- One of two finger grips, on either side of a plug-in power module, for drawing it out of its spring jaws.
- Each bridges two live heat sinks of opposite pole, one above the other, 15 mm apart.
- Origin: midway between its two fasteners, which sit 13.4 above and 13.4 below. Each passes the grip with a neck of up to 5 mm; heads are up to 10.4 across.
- The sinks' spacing varies by up to 0.8 mm from module to module and must not be forced.
- Pull: 60 N forwards, by one finger ahead of the fasteners, and only with the power off and the sinks cooled: their bare front edges are 5.2 ahead of the origin, where the finger can touch them.
- Room: up to 40 ahead of the origin and 30 above and below.
- Dry cabinet air, sinks up to 90 °C.
- Yearly number: 6,000.

The grip touches both poles, so it has to be an insulator, and a tough one. Vulcanised fibre sheet, 2.5 mm thick, suits both needs, and a steel-rule die cuts the whole outline with its three openings in one stroke.

The finger hole is 21 mm across, 18 mm ahead of the fasteners. The nose round it has a 17 mm radius, which leaves a web of 6.5. Taken as a simple beam 27.5 mm long, the web sees 60 × 27.5 / 4 = 410 N·mm, or 23 MPa, which fibre bears easily.

Two heels of 12.5 mm radius surround the fasteners, and straight flanks run from them to the nose. The upper hole is round, 5.3 mm. The lower is an upright slot, 13 mm long and as wide as the hole, so it carries the forward pull but lets the sinks find their own spacing.

The part in FreeCAD (millimetres):

```python
"""Pull ring."""

import math
import FreeCAD as App
import Part
from FreeCAD import Vector

PORT_H = 13.4
RING_T, RING_HEEL_R, RING_NOSE_R, FINGER_AHEAD, FINGER_D = 2.5, 12.5, 17, 18, 21
RING_HOLE_D, RING_SLOT_L = 5.3, 13


def mirrored(p):
    return Vector(p.x, -p.y, p.z)


reach = Vector(FINGER_AHEAD, PORT_H, 0)
angle = math.atan2(reach.y, reach.x) + math.acos((RING_NOSE_R - RING_HEEL_R) / reach.Length)
side = Vector(math.cos(angle), math.sin(angle), 0)
heel = Vector(0, PORT_H, 0)
finger = Vector(-FINGER_AHEAD, 0, 0)

flank = [Vector(RING_HEEL_R, PORT_H, 0), heel + side * RING_HEEL_R, finger + side * RING_NOSE_R]
heel_mid = heel + Vector(math.cos(angle / 2), math.sin(angle / 2), 0) * RING_HEEL_R
nose_tip = finger - Vector(RING_NOSE_R, 0, 0)
low = [mirrored(p) for p in flank]

outline = Part.Wire([
    Part.LineSegment(low[0], flank[0]).toShape(),
    Part.Arc(flank[0], heel_mid, flank[1]).toShape(),
    Part.LineSegment(flank[1], flank[2]).toShape(),
    Part.Arc(flank[2], nose_tip, low[2]).toShape(),
    Part.LineSegment(low[2], low[1]).toShape(),
    Part.Arc(low[1], mirrored(heel_mid), low[0]).toShape(),
])
ring = Part.Face(outline).extrude(Vector(0, 0, RING_T))

finger_hole = Part.makeCylinder(FINGER_D / 2, RING_T + 2, finger - Vector(0, 0, 1))
hole = Part.makeCylinder(RING_HOLE_D / 2, RING_T + 2, heel - Vector(0, 0, 1))

# the slot lets the sinks find their own spacing
r = RING_HOLE_D / 2
y0 = -PORT_H - RING_SLOT_L / 2
y1 = -PORT_H + RING_SLOT_L / 2
slot_outline = Part.Wire([
    Part.LineSegment(Vector(r, y0 + r, -1), Vector(r, y1 - r, -1)).toShape(),
    Part.Arc(Vector(r, y1 - r, -1), Vector(0, y1, -1), Vector(-r, y1 - r, -1)).toShape(),
    Part.LineSegment(Vector(-r, y1 - r, -1), Vector(-r, y0 + r, -1)).toShape(),
    Part.Arc(Vector(-r, y0 + r, -1), Vector(0, y0, -1), Vector(r, y0 + r, -1)).toShape(),
])
slot = Part.Face(slot_outline).extrude(Vector(0, 0, RING_T + 2))

result = ring.cut(finger_hole).cut(hole).cut(slot)
Part.show(result)
```
